- Closes the gauge port of a cryopump while no gauge is fitted, and comes off when one is.
- The port's face is the datum: plain, 40 mm across, with a 16 mm bore. Four M4 threads on a 32 mm circle go 6 mm deep, right through the port's flange.
- An O-ring of 20 mm bore and 2 mm cord makes the seal. The port has no groove for it.
- One side sees 1e-9 mbar, the other outside air. During a purge the inside may rise about 10 kPa above the air, at 60 °C at most.
- The shop's lathe has no tool for grooves in a flat face.
- We need 400 a year.

The port's face is plain, so the cover has to carry the O-ring's groove. That's also the better place for it: a scratched cover is replaced, while the port belongs to the vessel.

It's a 304 disc parted off 40 mm bar, to match the port. The groove and the four 4.5 mm holes are milled. The groove is 2.7 mm wide and 1.5 mm deep, so the 2 mm cord is squeezed by 25%. It runs from 19.3 to 24.7 mm diameter, which leaves 1.65 mm of flat outside the port's bore and 1.4 mm inside the screw holes.

Air presses on the 22 mm seal circle with only 0.1 MPa × 380 mm² = 38 N, so pressure doesn't set the thickness. At 5 mm there are 3.5 mm left behind the groove, and a stock 10 mm screw reaches 5 mm into the port's 6 mm of thread without coming out below.

The model, in CadQuery:

```python
"""Gauge blank."""

import cadquery as cq

CLEAR = {3: 3.4, 4: 4.5, 5: 5.5, 6: 6.6, 8: 9}
GROOVE = {1.5: (2.2, 1.15), 1.8: (2.4, 1.58), 2: (2.7, 1.5), 3: (4, 2.6), 3.5: (4.7, 2.7)}  # by cord: width, depth; 1.8 and 3 slide
PORT_RING = (20, 2)
EDGE = 0.5
SMALL_D = 40
SMALL_PCD = 32
BLANK_T = 5


def face_groove(ring):
    width, depth = GROOVE[ring[1]]
    return (
        cq.Workplane("XY")
        .circle((sum(ring) + width) / 2)
        .circle((sum(ring) - width) / 2)
        .extrude(depth)
    )


blank = (
    cq.Workplane("XY")
    .circle(SMALL_D / 2)
    .extrude(BLANK_T)
    .edges("%CIRCLE")
    .chamfer(EDGE)
    .faces(">Z")
    .workplane(origin=(0, 0, BLANK_T))
    .polarArray(SMALL_PCD / 2, 45, 360, 4)
    .hole(CLEAR[4])
    .cut(face_groove(PORT_RING))
)

result = blank
```
